- Stops a clear guard pane from rattling where its top or bottom edge stands in a rail's slot.
- Datum: an M4 screw through the pane, 11 mm from the rail's face.
- Slot: 8.2 mm wide at its mouth, 13.5 mm deep. The 5 mm acrylic pane lies against one side.
- The screw's button head, 7.6 mm across, bears on this part and is tightened only lightly.
- The view through the pane should stay clear.
- No load beyond light knocks; indoors, 10 to 35 °C.
- 240 are needed each year.

Beside the pane the slot has 3.2 mm left. A 3 mm sheet fills it with 0.2 mm to spare at nominal thickness, so the keeper is a flat tab that needs no forming. But even extruded acrylic varies by about 5%, and the two together can then measure 5.25 + 3.15 = 8.4 mm, too thick for the slot. So measure the pane first, and cut the keeper from extruded sheet that brings the two to between 7.9 and 8.1 mm. I cut it by laser from see-through acrylic, which hides little of the view and expands like the pane.

The tab is 18 mm wide and 33 mm long, with 2 mm corners. From the screw it reaches 18 mm towards the rail. Of this, 11 mm bridges the gap and 7 mm enters the slot, enough to hold the pane sideways without touching the slot's floor. The other 15 mm lies flat against the pane.

The hole is 4.5 mm, a normal clearance for M4, and leaves 6.75 mm of acrylic on each side.

CAD program (CadQuery, mm):

```python
"""Pane keeper."""

import cadquery as cq

CLEAR = {3: 3.4, 4: 4.5, 5: 5.5, 6: 6.6, 8: 9, 10: 11}
KEEPER_W = 18
KEEPER_T = 3
KEEPER_UP = 15
KEEPER_DOWN = 18
KEEPER_R = 2


def make_pane_keeper():
    return (
        cq.Workplane("XY")
        .center(0, (KEEPER_UP - KEEPER_DOWN) / 2)
        .rect(KEEPER_W, KEEPER_UP + KEEPER_DOWN)
        .extrude(KEEPER_T)
        .edges("|Z")
        .fillet(KEEPER_R)
        .cut(cq.Workplane("XY").circle(CLEAR[4] / 2).extrude(KEEPER_T))
    )


result = make_pane_keeper()
```
